Between the deck of a compressor cabinet and its roof, 1,220 mm higher, a post stands at each corner and frames a door or panel on both sides; 900 a year are needed for three of the corners, and the same pattern should suit the fourth. From the post's outer corner, the doors and panels begin at 103 mm, are 24 mm deep and flush outside, and carry seals 21 mm wide and 5.5 thick from 107 mm on, while one panel at the right end is 28 deep and held by M6 screws 116 mm from the corner, 997.75 and 1,193.75 mm above the deck. End plates fit inside the post and take the bolts, and the roof with cooler, fan and the user's hose, about 105 kg by estimate, puts at most some 260 N on a corner on average in dusty rooms of up to 40 °C.

The post has to be a corner skin, two door frames and a column at once. One strip of 1.5 mm DC01, laser-cut, folded five times and powder-coated, does all three without a separate frame.

Each skin is 100 mm wide, which leaves a 3 mm gap to the door. It then turns in to a rebate 28 mm deep, so a 24 mm door lies flush and its 5.5 mm seal is pressed to 4. The lip ends 126 mm from the corner and backs 19 of the seal's 21 mm.

The section has about 450 mm², so 260 N gives only 0.6 MPa. The folds supply the stiffness.

Both lips have two 8.7 mm holes for M6 clinch nuts, as 1.5 mm of sheet would hold only one and a half turns. With holes in both, the pattern fits either end of the screwed panel, and those left unused disappear under the seals of the neighbouring doors and panels.

CAD program (CadQuery, mm):

```python
"""Corner post."""

import cadquery as cq

WIDTH = 1000
HEIGHT = 1360
DECK = 95
ROOF_H = 45
EAVES = HEIGHT - ROOF_H
FRAME_T = 1.5
POST = 100
REBATE = 28
POST_LIP = 26
POST_H = EAVES - DECK
GAP = 3
SIDE_W, SPLIT_Z = WIDTH - 2 * POST - 2 * GAP, 1068
OUTLET_PANEL_H = EAVES - SPLIT_Z - 1.5 * GAP
OUTLET_PANEL_Z = EAVES - GAP - OUTLET_PANEL_H / 2
PANEL_SCREW_X = SIDE_W / 2 - 13
PANEL_SCREW_Y = 98
NUT_HOLE = {4: 5.4, 6: 8.7, 8: 10.5, 10: 14, 12: 17}


def round_bends(body, places, radius):
    """Fillet the upright edges that stand at places."""
    return (
        body.edges("|Z")
        .filter(lambda e: (round(e.Center().x, 3), round(e.Center().y, 3)) in places)
        .fillet(radius)
    )


def make_corner_post():
    """Each leg ends in a rebate for a door or panel. One pattern serves all corners, so both lips have the outlet panel's holes."""
    jamb, lip, end = POST - FRAME_T, REBATE + FRAME_T, POST + POST_LIP
    screws = [(WIDTH / 2 - PANEL_SCREW_X, OUTLET_PANEL_Z - DECK + side * PANEL_SCREW_Y) for side in (-1, 1)]

    outer = [(end, REBATE), (POST, REBATE), (POST, 0), (0, 0), (0, POST), (REBATE, POST), (REBATE, end)]
    inner = [(end, lip), (jamb, lip), (jamb, FRAME_T), (FRAME_T, FRAME_T), (FRAME_T, jamb), (lip, jamb), (lip, end)]
    post = cq.Workplane("XY").polyline(outer + inner[::-1]).close().extrude(POST_H)

    # The inside radius of each bend is one thickness
    post = round_bends(post, [outer[1], outer[5]] + inner[2:5], FRAME_T)
    post = round_bends(post, [inner[1], inner[5]] + outer[2:5], 2 * FRAME_T)

    for plane, offset in (("YZ", REBATE), ("XZ", -REBATE - FRAME_T)):
        post = post.cut(
            cq.Workplane(plane)
            .workplane(offset=offset)
            .pushPoints(screws)
            .circle(NUT_HOLE[6] / 2)
            .extrude(FRAME_T)
        )
    return post


result = make_corner_post()
```
